A motor shaft grows as it warms, so its rear bearing must slide in its housing. This part is the surface it slides in. The datum is the bearing's front face, in mm backwards.
- Bearing: steel outer ring, 32 outside, 9 wide. It must slide at least 0.3 without rattling.
- Behind it sits a wave spring, 31.6 outside and 26.4 inside, 1.6 high as fitted, pushing with 50 N.
- The shaft's nut, 25 outside, turns inside the spring, from 9 to 17.
- Housing: aluminium, bore 38, from -1 to a floor at 12.6, outside 46 along the bearing, up to 70 °C. This part may not turn or creep in it.
- Radial load 70 N, with vibration at 12,000 rpm.
- Quantity: 1,500 a year.

Sliding under vibration would fret an aluminium bore, so the seat is steel: 42CrMo4, turned and then ground.

The outside is 38.08, shrunk 0.08 tight into the housing. At 70 °C the aluminium gives back about 0.02 of that, so the sleeve stays put without a screw or glue.

Shrinking closes the bore by about 0.02. It is therefore ground to 32.038 and ends near 32.02, which lets the ring slide with little play. The wall is 3 mm.

At 10.6 the bore narrows to 26 and leaves a floor 2 mm thick. The spring rests on it, and the 25 mm nut turns inside with 0.5 to spare. The sleeve's end lies on the housing's own floor, so the spring's push never loads the shrink fit. Chamfers of 0.5 lead the bearing in and the sleeve into its housing.

The model, in build123d:

```python
"""Bearing sleeve. z runs backwards; the bearing's front face, the brief's datum, is at z = 121."""

from build123d import *

EDGE = 0.5
REAR_OD = 32
REAR_B = 9
REAR_Z = 121
REAR_END = REAR_Z + REAR_B
WAVE_HIGH = 1.6  # 3.0 free, 50 N as fitted
SPRING_SEAT = REAR_END + WAVE_HIGH
SLEEVE_D, SLEEVE_Z, SLEEVE_END = 38, REAR_Z - 1, SPRING_SEAT + 2
REAR_ROOM = 26
SHRINK = 0.08
SLIDE = 0.038  # the sleeve's bore loses 0.02 of this when it is shrunk in, and ends as about G7
UP = (Align.CENTER, Align.CENTER, Align.MIN)
CUT = Mode.SUBTRACT


def steps(z, *rows, mode=Mode.ADD):
    """A stepped round from z on: each row is a diameter and where it ends."""
    for d, end in rows:
        with Locations((0, 0, z)):
            Cylinder(d / 2, end - z, align=UP, mode=mode)
        z = end


def rims(piece, *places):
    """The round edges about the axis at each (diameter, z)."""
    return [e for e in piece.edges().filter_by(GeomType.CIRCLE) for d, z in places
            if abs(2 * e.radius - d) < 0.1 and (e.arc_center - Vector(0, 0, z)).length < 0.1]


with BuildPart() as sleeve:
    steps(SLEEVE_Z, (SLEEVE_D + SHRINK, SLEEVE_END))
    steps(SLEEVE_Z, (REAR_OD + SLIDE, SPRING_SEAT), (REAR_ROOM, SLEEVE_END), mode=CUT)
    chamfer(rims(sleeve, (SLEEVE_D, SLEEVE_END), (REAR_OD, SLEEVE_Z)), EDGE)

result = sleeve.part
```
